Each tension dial on an overlocker must click as it turns and stay where it is set. Design the part that does this.

It shares an M3 screw with the bracket behind the dial. The datum is that screw's axis on the bracket's upright front face. The dial's axis runs left to right, 26 mm above the screw and 12.5 mm in front of the face. The dial is 35 mm across, with 20 round flutes 0.5 mm deep. Its fluted rim spans from 6.2 mm left to 1.8 mm right of the screw, and shifts 1.4 mm each way as the dial turns.

The tension spring tries to turn the dial back with up to 5 N·mm. Fingers must still turn it easily. Below, 8.5 mm from the datum, sits another M3 pan head. Dry, some lint. There are four dials on a machine: 240,000 pieces a year.

One strip of hard stainless spring steel 301, 0.3 mm thick and 8 mm wide, does the whole job. At 240,000 a year a progressive die pierces, cuts and bends it.

A foot with a 3.2 mm hole lies under the shared screw and ends 4 mm below it, clear of the next screw head. From there a leaf 11.7 mm long rises forward at 20 degrees to a point under the dial's axis. Its end is bent round to an outside radius of 1.5 mm, so the nose slides over the flutes in both directions.

Unloaded, the nose would stand 0.4 mm inside the flute's floor. The leaf, its rear bend and the 1.1 mm of foot above the screw head flex together, at about 3.6 N/mm. That gives 1.4 N at rest and 3.2 N on a crest. With friction of 0.2 at 17 mm radius, the resting force alone holds 4.8 N·mm, just short of the 5 asked. The flutes hold the rest: to reach a crest the nose must be pushed down 0.5 mm against 2.3 N on average, which is 1.2 N·mm of work within 6 degrees of turn, or about 11 N·mm on top of friction.

On a crest the strip sees about 330 MPa, where the foot leaves the screw head, well below the 1,300 MPa strength of the strip. At least 4.4 mm of its width stays on the rim.

CAD program (CadQuery, mm):

```python
"""Detent."""

import math
import cadquery as cq

DIAL = cq.Vector(57, 242)
DIAL_D = 35
WEB_Y = 71
TENSION_SCREW = (15, 216)

LEAF_T, LEAF_R, LEAF_SLOPE = 0.3, 1.2, 20
LEAF_NOSE = DIAL - cq.Vector(0, DIAL_D / 2 - 0.9 + LEAF_T + LEAF_R)  # the centre of its nose, which is drawn 0.4 into a flute


def bent(x, angle, r, length=0):
    """The point at radius r of the bend at x, turned by angle, and length along the flange beyond it."""
    a = math.radians(angle)
    along = math.copysign(length, a)
    return x + r * math.sin(a) + along * math.cos(a), -LEAF_R + r * math.cos(a) - along * math.sin(a)


def detent():
    """A leaf under each dial, on the bracket's screw; its nose clicks into the flutes.

    Drawn with the leaf level, not at its 20 degrees. The origin is not the screw: it lies on the leaf's underside,
    at mid-width, where the nose's bend starts. x runs back to the foot."""
    run = WEB_Y - 1.5 - LEAF_T - LEAF_R - DIAL.x
    rise = run * math.tan(math.radians(LEAF_SLOPE))
    arm, screw = run / math.cos(math.radians(LEAF_SLOPE)), LEAF_NOSE.y - rise - TENSION_SCREW[1]
    foot, tip = 90 - LEAF_SLOPE, -50
    inner, outer = LEAF_R, LEAF_R + LEAF_T

    leaf = (
        cq.Workplane("XZ")
        .moveTo(0, LEAF_T)
        .lineTo(arm, LEAF_T)
        .threePointArc(bent(arm, foot / 2, outer), bent(arm, foot, outer))
        .lineTo(*bent(arm, foot, outer, screw + 4))
        .lineTo(*bent(arm, foot, inner, screw + 4))
        .lineTo(*bent(arm, foot, inner))
        .threePointArc(bent(arm, foot / 2, inner), (arm, 0))
        .lineTo(0, 0)
        .threePointArc(bent(0, tip / 2, inner), bent(0, tip, inner))
        .lineTo(*bent(0, tip, inner, 2))
        .lineTo(*bent(0, tip, outer, 2))
        .lineTo(*bent(0, tip, outer))
        .threePointArc(bent(0, tip / 2, outer), (0, LEAF_T))
        .close()
        .extrude(4, both=True)
    )

    # the foot's rounded corners and its screw hole
    leaf = leaf.faces("<Z").edges("not |Y").fillet(2)
    x, z = bent(arm, foot, outer, screw)
    normal = (math.sin(math.radians(foot)), 0, math.cos(math.radians(foot)))
    face = cq.Workplane(cq.Plane(origin=(x, 0, z), xDir=(0, 1, 0), normal=normal))
    return leaf.cut(face.circle(3.2 / 2).extrude(LEAF_T, both=True))


result = detent()
```
